Four of these hold a stirrer's gearmotor over the 8 mm stainless lid of a resin tank, 480 a year in all. They stand in 8 mm through holes on a 94 mm circle, and the gearbox must sit 67 mm above the lid's top, so that its shaft meets the stirrer's with a small gap; the gearbox is 77 mm deep, with 5.5 mm holes right through it for M5 screws 90 mm long. The motor weighs 2.8 kg and gives up to 8 N m, and the tank below runs at 0.25 MPa or under vacuum, so the holes in the lid must end up tight.

At a 47 mm radius, 8 N m shared by four is 43 N on each pillar. Over 67 mm that bends the foot with 2.9 N m. A 14 mm bar has a modulus of 269 mm³, hence 11 MPa just above the shoulder. The 7.95 mm spigot below it has only 49 mm³, hence 59 MPa if it bears all the bending, still well under the 200 MPa or so at which 304 yields. Bar and spigot together give less than 0.1 mm at the top, so the motor stands stiffly.

The pillar is turned from 304 bar, to weld to a stainless lid. A 7.95 mm spigot, 8 mm long, fills the lid's hole and ends level with its underside, where a seal weld closes it. Spigot and shoulder set the position and the height, so the motor needs no aligning jig, only a coupling that forgives a little offset.

The screws reach 13 mm beyond the gearbox, so the top has an M5 thread 15 mm deep, with its core drilled further for the tap.

CAD program (CadQuery, mm):

```python
"""Motor pillar, upright. z = 0 is the spigot's lower end, level with the lid's underside; the lid's top is at z = 8."""

import cadquery as cq

PITCH = {5: 0.8}
LEAD = 0.5
LID_T = 8
SPIGOT_D = 7.95
PILLAR_D = 14
PILLAR_L = 67
PILLAR_THREAD = (5, 15)


def core_of(d):
    return round(d - PITCH[d], 1)


def tapped(body, d, depth):
    """A blind thread, with its core drilled three pitches deeper."""
    return body.cboreHole(core_of(d), d, depth, depth + 3 * PITCH[d])


pillar = (
    cq.Workplane("XY")
    .circle(SPIGOT_D / 2)
    .extrude(LID_T)
    .faces("<Z")
    .chamfer(LEAD)
    .faces(">Z")
    .workplane()
    .circle(PILLAR_D / 2)
    .extrude(PILLAR_L)
    .faces(">Z")
    .chamfer(LEAD)
)

result = tapped(pillar.faces(">Z").workplane(), *PILLAR_THREAD)
```
